We need the lid for a grease-filled gear case that works in sea water at 1.0 MPa, with air pressure inside. The opening is a slot 135 mm wide and 260 mm long round two gears, with an 86 mm wide arm to a pinion. From the drive axis, the lay axis is 122.3 mm behind and 25.6 mm below, and the pinion axis 206 mm behind and level. Standing out of the case's face are a 48 mm end washer on the drive axis (3 mm), the lay gear's 25 mm pin (7.1 mm) and the pinion's 47 mm bearing (7 mm), which the lid must support. Five 13 mm bolt heads also stand on that face. It holds the joint's 2 mm O-ring in a groove, 4 mm outside the opening, and two 8 mm dowels that stand out 6 mm. A 35 mm frame tube with a 40 mm collar crosses 141 mm behind and 77 mm above the drive axis, and the lid must come off without moving it. Ten a year.

The lid must resist the sea and also place a bearing and a pin, so it is milled from 6061-T6 plate and black anodised. At 12 mm thick, the 135 mm slot gives about 0.6 × 1.0 × (135/12)² = 76 MPa in the full plate. The blind seats raise that locally, so the lid needs a pressure test.

The bearing's seat is 7.3 mm deep, which leaves it 0.3 mm of float. The pocket behind the pinion's end is deepest, at 8 mm, and leaves 4 mm of wall. The pin's seat is 7.5 mm deep, and a 4.5 mm pocket clears the end washer.

Two 8 mm dowels line these seats up with the case, and twelve M5 screws close the joint outside its seal. Holes of 14 mm pass the bolt heads, and the top edge dips under the frame tube, so the lid comes off alone.

CAD program (CadQuery, mm):

```python
"""Port gear cover.

In the finished part x points forward, y down and z toward the case, whose face is at z = -150. The drive axis is at x = 608, y = -150.
The starboard cover is built first, with y up, and then mirrored.
"""

import math
import cadquery as cq

LEAD = 0.5  # lead-in of the bearing's seat
CLEAR = {3: 3.4, 4: 4.5, 5: 5.5, 6: 6.6, 8: 9, 10: 11, 12: 13.5}  # ISO 273 medium
CAP_HEAD = {3: 5.5, 4: 7, 5: 8.5, 6: 10, 8: 13, 10: 16}  # ISO 4762
PITCH, TRACK_ROWS, SPROCKET_TEETH = 64, 51, 13
AXLE_X, AXLE_Z = (TRACK_ROWS - SPROCKET_TEETH) * PITCH / 4, 150
POD_IN = -110
MODULE = 2.5
PINION_TEETH = 20
GEAR_TEETH = 50
GEAR_W = 22
DRIVE = (AXLE_X, AXLE_Z)
MOTOR = (402, AXLE_Z)
FIRST_MESH, SECOND_MESH, TRAIN_L = MODULE * (PINION_TEETH + GEAR_TEETH) / 2, MODULE * GEAR_TEETH, AXLE_X - MOTOR[0]
TRAIN_DROP = math.acos((FIRST_MESH**2 + TRAIN_L**2 - SECOND_MESH**2) / (2 * FIRST_MESH * TRAIN_L))
LAYSHAFT = (MOTOR[0] + FIRST_MESH * math.cos(TRAIN_DROP), AXLE_Z - FIRST_MESH * math.sin(TRAIN_DROP))
CASE_T = 40
COVER_T = 12
CASE_U = POD_IN - CASE_T
GEAR_U = CASE_U + 3
CASE_OUTLINE = [(322, 86, 12), (420, 39, 60), (563, 39, 60), (694, 92, 85), (694, 236, 85), (500, 236, 7.5), (500, 254, 8), (440, 254, 4), (440, 213, 7.5), (322, 219, 12)]
COVER_OUTLINE = CASE_OUTLINE[:5] + [(505, 236, 8), (476, 206, 15), (452, 206, 15), (438, 213, 15), CASE_OUTLINE[-1]]
CASE_BOLTS = [(340, 202), (340, 98), (402, 70), (582, 61), (532, 222)]
COVER_DOWELS = [(333, 128), (560, 226)]
DOWEL_D = 8
COVER_DOWEL_OUT = 6
COVER_SCREW_RINGS = [(DRIVE, 79, (105, 60, 15, -30, -75)), (LAYSHAFT, 79, (88, -90, -135)), (MOTOR, 55, (75, 135, 195, 250))]
LAY_PIN_D = 25
LAY_PIN_SEAT = 7.5
PINION_BEARING, PINION_SHOULDER, PINION_PORT_D, PINION_FLOAT = (30, 47, 9), (34, 1), 42, 0.3  # 6906
PINION_BEARING_U = (GEAR_U + GEAR_W + PINION_SHOULDER[1], GEAR_U - PINION_SHOULDER[1] - PINION_BEARING[2])
PINION_U = PINION_BEARING_U[1]
COVER_POCKETS = [(DRIVE, 54, 4.5), (MOTOR, PINION_PORT_D, 8)]  # for the end washer and the pinion's end


def polar(radius, angle, centre=(0, 0)):
    return centre[0] + radius * math.cos(math.radians(angle)), centre[1] + radius * math.sin(math.radians(angle))


def plate(corners, z, thickness):
    """A plate down from height z, its outline a polygon of (x, y, corner radius)."""
    body = cq.Workplane("XY", origin=(0, 0, z)).polyline([c[:2] for c in corners]).close().extrude(-thickness)
    for x, y, radius in corners:
        if radius:
            body = body.edges("|Z").edges(cq.selectors.NearestToPointSelector((x, y, z - thickness / 2))).fillet(radius)
    return body


COVER_SCREWS = [polar(radius, angle, centre) for centre, radius, angles in COVER_SCREW_RINGS for angle in angles]


def make_starboard_gear_cover():
    """Clears the cross tube and the case bolts' heads, so that it comes off alone."""
    cover = plate(COVER_OUTLINE, CASE_U, COVER_T)
    for centre, d, depth in COVER_POCKETS:
        cover = cover.pushPoints([centre]).hole(d, depth)
    cover = cover.pushPoints([MOTOR]).hole(PINION_BEARING[1], CASE_U - PINION_U + PINION_FLOAT)
    cover = cover.edges("%CIRCLE").edges(cq.selectors.NearestToPointSelector((*MOTOR, CASE_U))).chamfer(LEAD)
    return (
        cover.pushPoints(COVER_DOWELS)
        .hole(DOWEL_D + 0.03, COVER_DOWEL_OUT + 1)
        .pushPoints([LAYSHAFT])
        .hole(LAY_PIN_D + 0.03, LAY_PIN_SEAT)
        .pushPoints(COVER_SCREWS)
        .hole(CLEAR[5])
        .pushPoints(CASE_BOLTS)
        .hole(CAP_HEAD[8] + 1)
    )


piece = make_starboard_gear_cover()

result = piece.mirror("XZ")
```
